Needed: the dry body round a pool cleaner's pump motor, tight at 2.5 m. Datum: the middle of the shaft's axis; y along it, z up (mm).

- Motor: 48 x 100, mounting face at y -41, pilot 20 across and 3 high, two M4 screws 14 from the axis. It gives off some 15 W.
- End caps at y ±66: spigots 56.2 across and 6 long, 56 x 2 O-rings, four 2.9 screws each, 34 from the axis. They also carry the shaft seals, so they must run true.
- Cleaner's roof: four bosses at x ±38.5, y ±35, z 32.5, for 3.5 screws from below. The whole unit weighs 1.2 kg.
- Supply socket: M16 x 1.5, seat at z 37.5. Its two leads, 1.8 thick, must pass the motor.
- Round board, 52 across, face at y -51.5, screws at x ±21.5. Plugs of up to 10.5 x 7.9 must reach it.

Chlorinated water to 36 °C; 20,000 a year; no plastic welding.

With welding ruled out, the pod is a tube with two open ends for screwed caps. It is moulded in PP with 30% glass, which stands chlorinated water. The mould parts along the axis, and a long slide from each end meets at a 3 mm bulkhead that carries the motor.

The heat must cross to the water, so the wall follows the can: 0.1 mm away at the bulkhead, 1 mm at the far end because of the slide's draft. Four ribs centre the can.

Each end has an O-ring seat 59.4 across, which squeezes the ring by 20%. Eight small crush ribs centre each cap's spigot, and with it the shaft seal.

A groove 6.4 wide takes the leads over the motor, and two ways of 11.2 x 8.8 let the plugs through the bulkhead. Hollow feet reach up to the roof, with screws sunk inside. The socket's thread is tapped afterwards. At 2.5 m the wall sees less than 0.4 MPa.

The model, in CadQuery:

```python
"""Pod body."""

import math
import cadquery as cq

WALL, DRAFT, RIB_DRAFT, LEAST_DRAFT = 2.5, 1, 0.6, 0.55
CLEAR_D = 3.9
SMALL_PILOT_D = 2.3
TAB_T = 3
POD_L, POD_D, POD_COLLAR_D, POD_BORE, POD_SEAL_D, POD_SEAL_W = 132, 61, 65, 56.8, 59.4, 2.8
SLEEVE_GAP, SLEEVE_END, LEAD_GROOVE, PLUG_WAY = 0.1, 52, (6.4, 2.6), (11.2, 8.8, 18.9)  # width, height, and the way's distance from the shaft
POD_SCREW_R, POD_LUG_D, POD_FOOT, POD_FOOT_D = 34, 7, (38.5, 35, 32.5), 12
BULKHEAD_Y = -41
SOCKET_Z = 37.5
SOCKET_THREAD = 16
MOTOR_D = 48
MOTOR_PILOT_D = 20
MOTOR_SCREW_R = 14
BOARD_Y = -51.5
BOARD_SCREW_X = 21.5
CAP_SPIGOT = 6
CAP_SPIGOT_D = 56.2
CRUSH_RIBS = 8
CRUSH_D = 1.4
CRUSH = 0.04
CORNERS = ((-1, -1), (-1, 1), (1, -1), (1, 1))
FAR = 300


def slope(degrees):
    return math.tan(math.radians(degrees))


def polar(radius, degrees):
    return radius * math.cos(math.radians(degrees)), radius * math.sin(math.radians(degrees))


def rod(start, end, d, d_end=None):
    """A round bar, or a cone, between two points."""
    start = cq.Vector(*start)
    way = cq.Vector(*end) - start
    if d_end:
        return cq.Workplane(obj=cq.Solid.makeCone(d / 2, d_end / 2, way.Length, start, way))
    return cq.Workplane(obj=cq.Solid.makeCylinder(d / 2, way.Length, start, way))


def post(x, y, tip, root, d, draft=RIB_DRAFT):
    """An upright boss or core pin, d across at its tip."""
    return rod((x, y, tip), (x, y, root), d, d + 2 * abs(root - tip) * slope(draft))


def slab(plane, x0, x1, y0, y1, high, draft):
    """A block or rib that has the given plan at its tip and widens toward its root on the workplane."""
    grow = 2 * high * slope(draft)
    return (
        plane.center((x0 + x1) / 2, (y0 + y1) / 2)
        .rect(abs(x1 - x0) + grow, abs(y1 - y0) + grow)
        .extrude(high, taper=draft)
    )


def turned(points):
    """An (r, y) profile turned about the shaft."""
    return cq.Workplane("XY").polyline(points).close().revolve(360, (0, 0, 0), (0, 1, 0))


def round_shaft(shape, count, start=0):
    """Copies of a shape, evenly spaced round the shaft."""
    return [shape.rotate((0, 0, 0), (0, 1, 0), start + 360 * k / count) for k in range(count)]


def sleeve_r(y):
    """The pod lies close round the motor, so that the heat crosses only a film of air on its way to the water."""
    return MOTOR_D / 2 + SLEEVE_GAP + (y - BULKHEAD_Y) * slope(LEAST_DRAFT)


def pod_bore(s):
    """The pod's room from the bulkhead to end s, with the O-ring's seat."""
    end, floor = s * POD_L / 2, BULKHEAD_Y - TAB_T * (s < 0)
    step, r = end - s * POD_SEAL_W, POD_BORE / 2
    if s > 0:
        deep = [(sleeve_r(floor), floor), (sleeve_r(SLEEVE_END), SLEEVE_END), (r - 0.06, end - CAP_SPIGOT - 1)]
    else:
        deep = [(r - abs(step - floor) * slope(LEAST_DRAFT), floor)]
    return turned([
        (0, floor), *deep, (r, step), (POD_SEAL_D / 2, step),
        (POD_SEAL_D / 2, end - s * 0.5), (POD_SEAL_D / 2 + 0.4, end), (0, end),
    ])


def lead_groove(t):
    """The way over the motor for the socket's leads; with t, the ridge that covers it."""
    half, top = LEAD_GROOVE[0] / 2 + t, MOTOR_D / 2 + LEAD_GROOVE[1] + t
    root = POD_L / 2 - CAP_SPIGOT - 1
    high = root - (BULKHEAD_Y - TAB_T)
    groove = slab(cq.Workplane("XZ", origin=(0, root, 0)), -half, half, MOTOR_D / 3, top, high, LEAST_DRAFT)
    return groove.edges().filter(lambda e: e.Length() > high / 2).fillet(1 + t)


MOTOR_HOLES = [polar(MOTOR_SCREW_R, a) for a in (45, 225)]


def make_pod_body():
    end, back, (fx, fy, fz) = POD_L / 2, BULKHEAD_Y - TAB_T, POD_FOOT
    collar, waist = POD_COLLAR_D / 2, [(sleeve_r(y) + WALL, y) for y in (BULKHEAD_Y + 1, SLEEVE_END - 1)]
    skin = [(0, -end), (collar, -end), (collar, 7 - end), (POD_D / 2, 10 - end), (POD_D / 2, back + 1), *waist, (collar, end - 6), (collar, end), (0, end)]

    motor_room = pod_bore(1).union(lead_groove(0))
    rib = slab(
        cq.Workplane("ZX", origin=(0, BULKHEAD_Y, 0)),
        -0.6, 0.6, MOTOR_D / 2, POD_D / 2, SLEEVE_END - BULKHEAD_Y, LEAST_DRAFT,
    ).cut(rod((0, -FAR, 0), (0, FAR, 0), MOTOR_D + 0.04))  # four of these centre the can
    for r in round_shaft(rib, 4, 45):
        motor_room = motor_room.cut(r)

    pod = turned(skin).union(lead_groove(WALL))

    low, high = MOTOR_D / 2 + 2, POD_SCREW_R + POD_LUG_D / 2
    root_x, tip_x = POD_LUG_D / 2 + 0.3, POD_LUG_D / 2 - 0.1
    lug = (
        cq.Workplane("XZ", origin=(0, end, 0))
        .polyline([(root_x, low), (tip_x, high), (-tip_x, high), (-root_x, low)])
        .close()
        .extrude(15)
        .edges("|Y").edges(">Z")
        .fillet(POD_LUG_D / 2 - 0.2)
    )
    lug = lug.intersect(
        cq.Workplane("YZ")
        .polyline([(end - 15, 0), (end - 15, low), (end - 11, POD_SCREW_R + POD_LUG_D), (end, POD_SCREW_R + POD_LUG_D), (end, 0)])
        .close()
        .extrude(FAR, both=True)
    )
    for part in round_shaft(lug, 4):
        pod = pod.union(part).union(part.mirror("XZ"))

    for i, k in CORNERS:  # hollow feet that reach up to the housing's roof
        pod = (
            pod.union(post(i * fx, k * fy, fz, 0, POD_FOOT_D))
            .union(slab(cq.Workplane("XY"), i * 10, i * (fx - 5), k * fy - 1.1, k * fy + 1.1, fz - 9, RIB_DRAFT))
            .cut(post(i * fx, k * fy, fz - TAB_T, -1, 7.8))
            .cut(rod((i * fx, k * fy, 0), (i * fx, k * fy, fz), CLEAR_D))
        )

    pod = pod.union(post(0, 0, SOCKET_Z, MOTOR_D / 2 - 4, SOCKET_THREAD + 6.5, DRAFT))
    pod = pod.cut(motor_room).cut(pod_bore(-1))

    crest = (CAP_SPIGOT_D + CRUSH_D) / 2 - CRUSH  # crush ribs centre each cap, and with it its seal, on the shaft
    for s, y in ((-1, back), (1, SLEEVE_END + 5)):
        crush_rib = rod((0, s * (end - POD_SEAL_W), crest), (0, y, crest), CRUSH_D)
        for r in round_shaft(crush_rib, CRUSH_RIBS, 180 / CRUSH_RIBS):
            pod = pod.union(r)

    pod = pod.cut(rod((0, 0, MOTOR_D / 2 - 4), (0, 0, SOCKET_Z), SOCKET_THREAD))

    for s in (-1, 1):
        start, stop = (s * BOARD_SCREW_X, BOARD_Y, 0), (s * BOARD_SCREW_X, back + 1, 0)
        pod = pod.union(rod(start, stop, 5.8, 6.1)).cut(rod(start, stop, SMALL_PILOT_D))

    # the motor's pilot and screws, and the ways for the leads' plugs
    bulkhead = cq.Workplane("XZ", origin=(0, back, 0))
    pod = pod.cut(
        bulkhead.circle(MOTOR_PILOT_D / 2 + 0.05).pushPoints(MOTOR_HOLES).circle(2.25).extrude(-TAB_T)
    )
    for s in (-1, 1):
        plug_way = (
            cq.Workplane("XZ", origin=(0, back, 0))
            .center(0, s * PLUG_WAY[2])
            .rect(*PLUG_WAY[:2])
            .extrude(-TAB_T)
            .edges("|Y")
            .fillet(1)
        )
        pod = pod.cut(plug_way)

    for pilot in round_shaft(rod((0, end, POD_SCREW_R), (0, end - 10, POD_SCREW_R), SMALL_PILOT_D), 4):
        pod = pod.cut(pilot).cut(pilot.mirror("XZ"))
    return pod


result = make_pod_body()
```
